- Toothed disc that lets a toy's wheel roll forwards and lets a pawl stop it from turning back.
- It lies flat on the inner face of a 30 mm wheel that is 2.5 mm thick, and must stay clear of the table under it.
- Both turn on one 2 mm axle. A 6 mm collar bears on the disc's free face.
- The two are joined by two 2.3 × 4.5 mm self-tapping screws with 4 mm heads, which must not come out through the wheel.
- The pawl hangs from a pivot 24 mm from the axle and falls by its own weight, with under 0.03 N mm.
- Before it locks, the wheel may roll back 7 mm at most.
- Load: 0.8 N at the wheel's tread.
- 80,000 a year, for left and right wheels alike.

Sixteen teeth let the wheel roll back 30π/16 = 5.9 mm at most. The steep flanks are radial and 2 mm deep, and the backs rise gently, so a pawl with almost no weight behind it is lifted easily and drops in fully.

Laser-cut 2.5 mm plywood is strong enough: 0.8 N at the tread becomes 0.8 × 15/12 = 1 N at a tooth. The disc is 26 mm across, 2 mm inside the tread all round. Turned over, it serves the other side of the toy.

The screws sit 8.5 mm from the centre, where their heads clear the collar by 3.5 mm. Each lies under the middle of a tooth, which leaves 2 mm of wood outside its 1.8 mm pilot; under a root it would be 1.6 mm. With 2.5 mm of disc under the head, 2 mm of screw enters the wheel.

CAD program (FreeCAD, mm):

```python
"""Ratchet. The steep flanks are radial and face anticlockwise; the screws lie on x, each under the middle of a tooth."""

from math import cos, radians, sin

import FreeCAD as App
import Part
from FreeCAD import Vector

T = 2.5  # basswood model plywood
RUNNING_HOLE = 2.2  # turns freely on the 2 mm axle
TEETH, RATCHET_D, TOOTH_DEPTH = 16, 26, 2
SCREW_R = 8.5  # each screw cuts its thread in ratchet and wheel, and ends short of the wheel's outer face
PILOT_D = 1.8  # the finest hole that the beam cuts in this sheet


def polar(centre, r, angle):
    return Vector(centre[0] + r * cos(radians(angle)), centre[1] + r * sin(radians(angle)), 0)


TOOTH_PITCH = 360 / TEETH
ROOT_R = RATCHET_D / 2 - TOOTH_DEPTH

points = [polar((0, 0), r, (k + 0.5) * TOOTH_PITCH) for k in range(TEETH) for r in (RATCHET_D / 2, ROOT_R)]
ratchet = Part.Face(Part.makePolygon(points + points[:1])).extrude(Vector(0, 0, T))
ratchet = ratchet.cut(Part.makeCylinder(RUNNING_HOLE / 2, T))
for x in (-SCREW_R, SCREW_R):
    ratchet = ratchet.cut(Part.makeCylinder(PILOT_D / 2, T, Vector(x, 0, 0)))

result = ratchet
Part.show(result)
```
